- Protects cables where they pass through a hollow robot joint and twist by up to half a turn each way.
- Datum: the reducer's output face, z positive into the reducer.
- From z = 0 to 151 runs a steel tube, bore 39 mm.
- From z = 0 to −18 lies a casting's floor with a 42 mm hole.
- On that floor lies a steel plate 3.42 mm thick with a 39 mm hole; it goes on after this part.
- The cable bundle is 31 mm across and must touch no steel edge.
- The part must stay in place without screws or glue, and come out when the plate is removed.
- 800 a year.

Cables rub here slowly, for years, so the surface should be smooth and slippery. Acetal is both, and turns cleanly from bar.

The sleeve is 38.6 mm outside, an easy slide into the 39 mm tube, and 35 mm inside. That leaves 2 mm round the bundle with a wall of 1.8 mm. It runs from 0.5 mm beyond the tube's far end to 2 mm beyond the plate, so both steel edges are covered, and both mouths are chamfered 1 mm inside.

A collar of 41.8 mm fills the hole in the casting's floor. It is too large for the tube on one side and for the plate on the other, so the plate traps it. At 17.8 mm long it has 0.2 mm of play and is never squeezed.

The model, in build123d:

```python
"""Main liner."""

import math
from collections import namedtuple
from build123d import *

LEAD_IN = 0.5
PRESS = 0.03  # a pressed shaft is this much over its hole
FLAT_DEPTH, FLAT_W = 0.5, 6.35  # of a flat on a shaft; this part has none
PITCH = {3: 0.5, 4: 0.7, 5: 0.8, 6: 1.0, 8: 1.25, 10: 1.5, 12: 1.75}
TAP_DRILL = {3: 2.5, 4: 3.3, 5: 4.2, 6: 5.0, 8: 6.8, 10: 8.5, 12: 10.2}
STEEL_T = 3.42  # thickness of the steel plate
Cycloid = namedtuple("Cycloid", "ratio out_d out_pcd out_m body_d flange_d flange_pcd flange_m nose seat back rear end in_d in_pcd in_m in_n bore tube_d")
MAIN_REDUCER = Cycloid(32, 136, 104, 10, 172, 200, 186, 8, 34, 62, 78, 88, 94, 76, 64, 5, 6, 52, 45)
TOP_T = 18
LINER_WALL, LINER_NOSE = 2, 2
OUTPUT_2_Y = -154
X, Y, Z = Vector(1, 0, 0), Vector(0, 1, 0), Vector(0, 0, 1)


def facing(at, way, x_dir=None):
    """The place at a point whose z looks along way."""
    return Location(Plane(at, x_dir or (Y if abs(way.X) > 0.9 else X), way))


def outline(corners):
    """A face through corners (x, y) or (x, y, radius)."""
    face = Face(Wire.make_polygon([(c[0], c[1], 0) for c in corners]))
    for c in corners:
        if len(c) > 2:
            face = face.fillet_2d(c[2], [min(face.vertices(), key=lambda v: math.dist((v.X, v.Y), c[:2]))])
    return face if face.normal_at().Z > 0 else -face


def chamfered(profile):
    """A turned profile (diameter, z) or (diameter, z, chamfer) as corners (radius, z)."""
    points, corners = [Vector(p[0] / 2, p[1]) for p in profile], []
    for k, p in enumerate(points):
        ends = (points[k - 1], points[(k + 1) % len(points)])
        corners += [p + (q - p).normalized() * profile[k][2] for q in ends] if len(profile[k]) > 2 else [p]
    return [(p.X, p.Y) for p in corners]


def spun(corners, at=Vector(), way=Z, mode=Mode.ADD):
    """Adds the body of a half section (radius, height) about an axis."""
    revolve(facing(at, way) * (Plane.XZ * outline(corners)), Axis(at, way), mode=mode)


def turned(profile):
    spun(chamfered(profile))


def cut_flat(d, z):
    """Cuts a flat on the +x side of a shaft."""
    with Locations((d / 2 - FLAT_DEPTH, 0, z)):
        Box(d, d, FLAT_W, align=(Align.MIN, Align.CENTER, Align.CENTER), mode=Mode.SUBTRACT)


Faced = namedtuple("Faced", "at way")  # the highest face, milled flat
Bored = namedtuple("Bored", "floor way d height fit", defaults=[False])  # round pocket or seat; a fit has a lead-in
Sunk = namedtuple("Sunk", "floor way d height")  # counterbore or spot face
Pocket = namedtuple("Pocket", "floor way height")  # floor: a face
Groove = namedtuple("Groove", "floor way inner outer height")  # ring-shaped
Drilled = namedtuple("Drilled", "mouth way d depth")  # through
Tapped = namedtuple("Tapped", "mouth way d depth through", defaults=[False])


def pilot_of(cut):
    """Diameter and depth of the hole that is drilled before tapping or reaming."""
    if isinstance(cut, Tapped):
        return TAP_DRILL[cut.d], cut.depth + (0 if cut.through else 2 * PITCH[cut.d])
    return round(cut.d, 1) - (0.2 if cut.d <= 13 else 0.5), cut.depth + (0 if cut.through else 1)


def machine(cuts):
    """Cuts the features from the part that is being built."""
    for cut in cuts:
        if isinstance(cut, Faced):
            continue
        if isinstance(cut, Pocket):
            extrude(cut.floor, cut.height, dir=cut.way, mode=Mode.SUBTRACT)
            continue
        r = cut[2] / 2
        if isinstance(cut, Groove):
            half = [(r, 0), (cut.outer / 2, 0), (cut.outer / 2, cut.height), (r, cut.height)]
        elif isinstance(cut, Bored) and cut.fit:
            half = [(0, 0), (r, 0), (r, cut.height - LEAD_IN), (r + LEAD_IN, cut.height), (0, cut.height)]
        elif isinstance(cut, (Bored, Sunk)):
            half = [(0, 0), (r, 0), (r, cut.height), (0, cut.height)]
        elif isinstance(cut, Drilled) or cut.through:
            half = [(0, 0), (r, 0), (r, -cut.depth), (0, -cut.depth)]
        else:
            d, depth = pilot_of(cut)
            half = [(0, 0), (r, 0), (r, -cut.depth), (d / 2, -cut.depth), (d / 2, -depth), (0, -depth - 0.18 * d)]
        tool = Solid.revolve(Plane.XZ * outline(half), 360, Axis.Z)
        with Locations(*[facing(p, cut.way) for p in cut[0]]):
            add(tool, mode=Mode.SUBTRACT)


def tube_profile(unit, length, wall):
    return [(unit.tube_d - 2 * wall, 0, 0.8), (unit.tube_d + PRESS, 0, 0.8), (unit.tube_d + PRESS, length, 0.8), (unit.tube_d - 2 * wall, length, 0.8)]


MAIN_TUBE = tube_profile(MAIN_REDUCER, -3 - OUTPUT_2_Y, 3)


def liner_profile(unit, tube):
    """Covers the steel of a cable tube and of its pressure plate, which traps the collar at the tube's end with 0.2 of play; z = 0 is the output face."""
    outside, collar, nose, end = tube[0][0] - 0.4, unit.tube_d - 3.2, -TOP_T - STEEL_T - LINER_NOSE, tube[-1][1] + 0.5
    bore = tube[0][0] - 2 * LINER_WALL
    return [(bore, nose, 1), (outside, nose), (outside, -TOP_T + 0.2), (collar, -TOP_T + 0.2), (collar, 0, 0.3), (outside, 0), (outside, end, 0.3), (bore, end, 1)]


MAIN_LINER = liner_profile(MAIN_REDUCER, MAIN_TUBE)
profile = MAIN_LINER
cuts = ()
flats = ()

with BuildPart() as piece:
    turned(profile)
    machine(cuts)
    for d, z in flats:
        cut_flat(d, z)

result = piece.part
```
